In a benchtop soldering machine, this part joins a vertical rail block to an air cylinder's rod and to the seat of the soldering iron's arm. Measured from the centre of the block's front face, the block has four M3 threads at 25 mm across by 20 high. The rod hangs 5 mm in front of that face and ends in a head 14 across and 4 thick, its underside 24 mm up, below a 10 mm neck; the rod must be able to run down 2 mm without moving the part. The seat is 36 wide, centred 46 mm to the left, and is held from the front by two M4 screws 24 apart, 30 mm up. The iron weighs 0.2 kg and stands 67 mm in front of the rod; a jam could put the cylinder's full 105 N on the part. 300 a year.

One flat plate can serve all three neighbours, so it is milled from 10 mm 6061 and anodised. The rod's head sits in a T-slot 6 mm high, 2 more than the head, which gives the free travel. The slot is open at the top through a 10.6 mm neck, so the rod hooks in from the front and puts no side load on the rail.

The lips over the head are 4 mm thick. In a jam each takes 52 N at a lever of at most 4.7 mm: 244 N mm over a 10 x 4 section is under 10 MPa.

A wing reaches left to the seat, where 10 mm of thickness gives the M4 screws full threads. The block's screws are counterbored 3.3 mm, so their heads stay below the front face. Inside corners of the outline have a 3.5 mm radius for the cutter.

CAD program (CadQuery, mm):

```python
"""Carriage plate."""

import cadquery as cq

COLUMN_X = -54
BLOCK_Z = 144
BLOCK_HOLES = [(x, z) for z in (-10, 10) for x in (-12.5, 12.5)]
COUPLING_Z = 168
COUPLING_HEAD_T = 4
T_SLOT_L = 20
T_SLOT_W = 10.6
FLOAT = 2  # the carriage hangs on the coupling's head: once the tip has landed the rod runs on, and only the carriage's 4 N press on the work
IRON_X = -100
CARRIAGE_T = 10
CARRIAGE_W = 42
CARRIAGE_Z = 128
CARRIAGE_TOP = 176
WING_Z = 156
SEAT_W = 36
SEAT_SCREWS = (-12, 12)
SEAT_SCREW_DROP = 9
ARM_Z = 183
INSIDE_R = 3.5  # milled inside corners
CLEAR = {3: 3.4, 4: 4.5, 5: 5.5, 6: 6.6, 8: 8.4}
COUNTERBORE = {3: (6.5, 3.3), 4: (8, 4.5), 5: (9.5, 5.5)}


def corner(x, z):
    return cq.selectors.NearestToPointSelector((x, -CARRIAGE_T / 2, z))


left, wing, root = -CARRIAGE_W / 2, IRON_X - COLUMN_X - SEAT_W / 2, IRON_X - COLUMN_X + SEAT_W / 2
low, top, under, high, head = (z - BLOCK_Z for z in (CARRIAGE_Z, CARRIAGE_TOP, WING_Z, ARM_Z, COUPLING_Z + (COUPLING_HEAD_T - FLOAT) / 2))

t_slot = (
    cq.Workplane("XZ", origin=(0, 0, head))
    .slot2D(T_SLOT_L, COUPLING_HEAD_T + FLOAT)
    .extrude(CARRIAGE_T)
    .moveTo(0, top / 2)
    .rect(T_SLOT_W, top)
    .extrude(CARRIAGE_T)
)

plate = (
    cq.Workplane("XZ")
    .polyline([(left, low), (-left, low), (-left, top), (root, top), (root, high), (wing, high), (wing, under), (left, under)])
    .close()
    .extrude(CARRIAGE_T)
    .edges(corner(left, under) + corner(root, top))
    .fillet(INSIDE_R)
    .cut(t_slot)
)

front = cq.Workplane("XZ", origin=(0, -CARRIAGE_T, 0))
plate = plate.copyWorkplane(front).pushPoints(BLOCK_HOLES).cboreHole(CLEAR[3], *COUNTERBORE[3])
plate = (
    plate.copyWorkplane(front)
    .pushPoints([(IRON_X - COLUMN_X + x, high - SEAT_SCREW_DROP) for x in SEAT_SCREWS])
    .hole(4)
)

result = plate
```
